Design the pulley that turns the lead screw of a pallet stopper, 400 a year. A 3 mm pitch HTD belt, 9 mm wide, comes from a 20-tooth motor pulley, and the ratio is 1:1; torque is up to 0.59 N m in both directions. Take the belt's open side as datum, with heights going up. The shaft is 4.98 mm in diameter and starts at 1 mm. A 2 x 2 x 8 mm key, centred at 8 mm, stands 0.8 mm out of it. The belt is centred at 4.9 mm and must slip on from the datum side. A bearing nut begins at 18.5 mm. The housing is fitted afterwards and passes over the pulley through a 24 mm opening.

The 1:1 ratio asks for 20 teeth, 18.34 mm across. I turn the pulley from 6061 bar, mill the teeth and broach the keyway.

The teeth are 9.8 mm wide for the 9 mm belt. Only the upper end has a rim, 23 mm across and 1 mm thick: the lower end stays open so the belt can slip on, and 23 mm still passes the housing's 24 mm opening.

Above the rim is a hub, 15 mm across and 7 mm high. It ends at 17.8 mm, 0.7 mm short of the bearing nut. Two M3 set screws at right angles hold the pulley along the shaft, while the key carries the torque. That is 0.59/0.0025 = 236 N at the shaft's surface, in both directions, which I would not leave to set screws on a round shaft. The keyway is 1 mm deep, leaving 0.2 mm over the key.

The model, in CadQuery:

```python
"""Screw pulley."""

from math import hypot
import cadquery as cq

EDGE = 0.3
PULLEY_TEETH = 20
PULLEY_D = 18.34
PULLEY_W = 9.8
TOOTH_GAP, TOOTH_DEPTH, TOOTH_R = 2.1, 1.4, 0.25
RIM_D, RIM_T, HUB_D, HUB_H, SHAFT_D = 23, 1, 15, 7, 5
KEY_W = 2
PULLEY_H = PULLEY_W + RIM_T + HUB_H
HUB_SCREW_Z = PULLEY_H - HUB_H / 2


def toothed_drum():
    gaps = (
        cq.Workplane("XY")
        .polarArray(PULLEY_D / 2, 0, 360, PULLEY_TEETH)
        .slot2D(2 * TOOTH_DEPTH, TOOTH_GAP)
        .extrude(PULLEY_W)
    )
    return (
        cq.Workplane("XY")
        .circle(PULLEY_D / 2)
        .extrude(PULLEY_W)
        .cut(gaps)
        .edges("|Z")
        .filter(lambda e: hypot(e.Center().x, e.Center().y) > PULLEY_D / 2 - 1e-3)
        .fillet(TOOTH_R)
    )


def pulley():
    """Teeth, upper flange and a hub with two set screws."""
    flange = cq.Workplane("XY", origin=(0, 0, PULLEY_W)).circle(RIM_D / 2).extrude(RIM_T)
    hub = cq.Workplane("XY", origin=(0, 0, PULLEY_W)).circle(HUB_D / 2).extrude(RIM_T + HUB_H)
    shaft = cq.Workplane("XY").circle(SHAFT_D / 2).extrude(PULLEY_H)
    body = (
        toothed_drum()
        .union(flange)
        .union(hub)
        .cut(shaft)
        .faces(">Z")
        .edges()
        .chamfer(EDGE)
    )
    for plane in ("YZ", "ZX"):
        screw = cq.Workplane(plane, origin=(0, 0, HUB_SCREW_Z)).circle(3 / 2).extrude(HUB_D)
        body = body.cut(screw)
    return body


# for a 2 x 2 key
keyway = (
    cq.Workplane("XY")
    .box(SHAFT_D / 2 + KEY_W / 2, KEY_W, PULLEY_H, centered=(False, True, False))
    .translate((-(SHAFT_D / 2 + KEY_W / 2), 0, 0))
)

result = pulley().cut(keyway)
```
